A burst tester pumps glycerine with a small piston, pushed up by an electric actuator. This part joins the actuator to the pump. Datum: piston axis and the underside of the plate that carries the pump, in mm.

- The pump's spigot, 24.95 in diameter, reaches 20.5 below the plate. Two M5 threads in the pump, 30 to each side of the axis, can be reached through the plate.
- The piston's lower end starts 20 below the plate and moves up 34. Air must follow it freely.
- Actuator: 42 square, pilot 22, M3 threads on a 31 square. Drawn in, its rod ends 5 above its face.
- Piston and actuator must share one axis.
- Force: up to 470 N, pushing the actuator away.
- A rail stands 30.5 in front of the axis; 70 is free to each side.
- Needed: 25 a year.

The actuator's face has to lie 25 mm below the plate for its rod to meet the piston, so that is the spacer's height. Alignment matters most: a side load would wear the piston's seal. Both pilots, 25 mm for the spigot and 22.05 mm for the actuator, are therefore bored in one milling set-up.

The body is 76 x 50 mm of 6061. It stays 5.5 mm clear of the rail and has room for the two M5 holes. Four M3 screws hold the actuator from above. Their heads are sunk 6 mm, so the top still sits flat on the plate. Each carries about 118 N of the 470 N.

The 25 mm bore is 23 mm deep, 2.5 mm more than the spigot needs. A 3 mm hole leads from that gap out to the rear and lets air in behind the piston.

The part in build123d (millimetres):

```python
"""Pump spacer. Centres the actuator on the pump's spigot. z = 0 is the actuator's face, 25 below the plate; z points up."""

from build123d import *

CLEAR = {3: 3.4, 4: 4.5, 5: 5.5, 6: 6.6, 8: 9, 10: 11}
COUNTERBORE = {3: 6.5, 4: 8, 5: 10, 10: 18}
LEAD_IN = 0.5
UP = (0, 0, 1)
DOWN = (0, 0, -1)
BACK = (0, 1, 0)
SIDES = (-1, 1)
ON_BASE = (Align.CENTER, Align.CENTER, Align.MIN)
SPIGOT = 25
ANVIL_SCREWS = 30
SQUARE = ((-1, 1), (1, -1), (-1, -1), (1, 1))
ACTUATOR_HOLES, ACTUATOR_PILOT, ACTUATOR_COUNTERBORE = 15.5, 22, 6  # NEMA 17
PUMP_SPACER, PUMP_VENT = (76, 50, 25), (3, 3.6)


def pins(points, way, d, length, mode=Mode.ADD):
    with Locations([Plane(p, z_dir=way) for p in points]):
        Cylinder(d / 2, length, align=ON_BASE, mode=mode)


def drill(points, way, d, depth):
    pins(points, way, d, depth, Mode.SUBTRACT)


def seat(points, way, d, depth):
    """A bore that something fits, with a lead-in."""
    drill(points, way, d, depth)
    with Locations([Plane(p, z_dir=way) for p in points]):
        Cone(d / 2 + LEAD_IN, d / 2, LEAD_IN, align=ON_BASE, mode=Mode.SUBTRACT)


def counterbore(points, way, size, sunk, depth):
    drill(points, way, CLEAR[size], depth)
    drill(points, way, COUNTERBORE[size], sunk)


def square(half, y=0):
    return [(i * half, y + j * half) for i, j in SQUARE]


def level(points, z):
    return [(x, y, z) for x, y in points]


PUMP_PILOT, PUMP_STEP = ACTUATOR_PILOT + 0.05, 2

length, width, height = PUMP_SPACER
with BuildPart() as part:
    with BuildSketch():
        RectangleRounded(length, width, 4)
    extrude(amount=height)
    drill([(0, 0, 0)], UP, PUMP_PILOT, height)
    seat([(0, 0, height)], DOWN, SPIGOT, height - PUMP_STEP)
    counterbore(level(square(ACTUATOR_HOLES), height), DOWN, 3, ACTUATOR_COUNTERBORE, height)
    drill([(s * ANVIL_SCREWS, 0, height) for s in SIDES], DOWN, CLEAR[5], height)
    drill([(0, 0, PUMP_VENT[1])], BACK, PUMP_VENT[0], width)

result = part.part
```
